This link carries one side of a sewer camera's lift. Take the lift shaft's axis and the link's inner face as datums.

At the lower end two 8 mm pegs enter the inner face by 2.3: one on the shaft's axis, tapped M4, and one 10.5 along the link, tapped M5. They turn the link. At 194 the camera's carrier pivots on a 6 mm shoulder screw with a 9.5 x 2 head, in a polymer bush. The bush is 8 mm outside, goes 3 into the link, and has a 1 mm flange on the inner face. A tie plate lies on the upper edge, 6.5 above the pivots' line, with M2.5 screws at 152 and 176, 3 from the inner face, which enter the link by 3.5.

From 30 onward another link sweeps past, 7.2 outside the inner face. When the lift is down, the 12 mm flange of that link's lower bush overlaps this link's lower edge between 30 and 40, only 6.2 outside the inner face. If the lift jams, 8.5 N m may come through this link alone. It works in sewage. 150 a year.

The passing link sets the thickness. At 6 mm this one clears it by 1.2, but the flange of its bush by only 0.2, provided nothing sticks out. So the link must come out no thicker than 6, and the pivot screw's head lies in a 10 mm recess, 2.1 deep.

The link is a plain bar, 13 high with round ends, milled from 303 flat bar, which needs no paint. Its sulphur makes it pit sooner than 304 where sewage dries on, so the lift must be rinsed after each job. The two pegs sit in 8 mm seats, 2.5 deep, and carry the torque, so the screws only hold the link on. The weakest section is at the second peg, where the seat and the 5.5 mm screw hole leave a section modulus of about 145 mm³: 8500 / 145 = 59 N/mm².

The upper eye is reamed for the bush, with a lead-in on the inner side, where the bush goes in. Two blind M2.5 threads in the top edge take the tie plate; the 6 mm thickness leaves enough metal on both sides of them.

CAD program (OpenSCAD, mm):

```openscad
// Right rear link.

$fn = 96;

PITCH_2_5 = 0.45;  // ISO 261
CLEAR_4 = 4.5;  // ISO 273
CLEAR_5 = 5.5;
LEAD_IN = 0.4;
POINT = tan(20);  // the point of a 140 degree drill, per mm of radius
LINK = 194;
PIVOT_BUSH_D = 8;  // outside
PIVOT_HEAD_D = 9.5;
PIVOT_HEAD_H = 2;
REAR_LINK_T = 6;
REAR_BAR = [-6.5, 6.5];
CRANK_ARM = 10.5;
// the two pegs that turn the link: diameter, and how far they enter it
PEG_D = 8;
PEG_L = 2.3;
BRIDGE_SCREWS = [LINK - 42, LINK - 18];

side = 1;
low = REAR_BAR[0];
high = REAR_BAR[1];
eps = 0.01;

// A round hole down from the origin, through rows of [diameter, depth].
module sink(rows) {
    last = rows[len(rows) - 1];
    rotate_extrude()
        polygon(concat(
            [[0, eps], [rows[0][0] / 2, eps]],
            [for (row = rows) [row[0] / 2, -row[1]]],
            last[0] > 0 ? [[0, -last[1]]] : []
        ));
}

// A blind thread for a screw that enters by grip: the tap goes 1.6 pitches further, and the drill 2 more.
module tapped(d, pitch, grip) {
    core = d - pitch;
    thread = grip + 1.6 * pitch;
    drill = thread + 2 * pitch;
    sink([[d, 0], [d, thread], [core, thread], [core, drill], [0, drill + POINT * core / 2]]);
}

// A bored seat with a lead-in.
module seat(d, depth) {
    sink([[d + 2 * LEAD_IN, 0], [d, LEAD_IN], [d, depth]]);
}

// A seat for the bush, and a recess for the screw's head in the outer face.
module cut_pivot(x, thickness) {
    translate([x, 0, thickness])
        sink([
            [PIVOT_HEAD_D + 0.5, 0],
            [PIVOT_HEAD_D + 0.5, PIVOT_HEAD_H + 0.1],
            [PIVOT_BUSH_D, PIVOT_HEAD_H + 0.1],
            [PIVOT_BUSH_D, thickness - LEAD_IN],
            [PIVOT_BUSH_D + 2 * LEAD_IN, thickness],
            [PIVOT_BUSH_D + 2 * LEAD_IN, thickness + eps]
        ]);
}

module hole(x, d) {
    translate([x, 0, -eps])
        cylinder(d = d, h = REAR_LINK_T + 2 * eps);
}

difference() {
    linear_extrude(REAR_LINK_T)
        hull()
            for (x = [0, LINK])
                translate([x, side * (low + high) / 2])
                    circle(d = high - low);

    cut_pivot(LINK, REAR_LINK_T);
    hole(0, CLEAR_4);
    hole(CRANK_ARM, CLEAR_5);

    for (x = [0, CRANK_ARM])
        translate([x, 0, 0])
            rotate([180, 0, 0])
                seat(PEG_D, PEG_L + 0.2);

    for (x = BRIDGE_SCREWS)
        translate([x, side * high, REAR_LINK_T / 2])
            rotate([-90 * side, 0, 0])
                tapped(2.5, PITCH_2_5, 3.5);
}
```
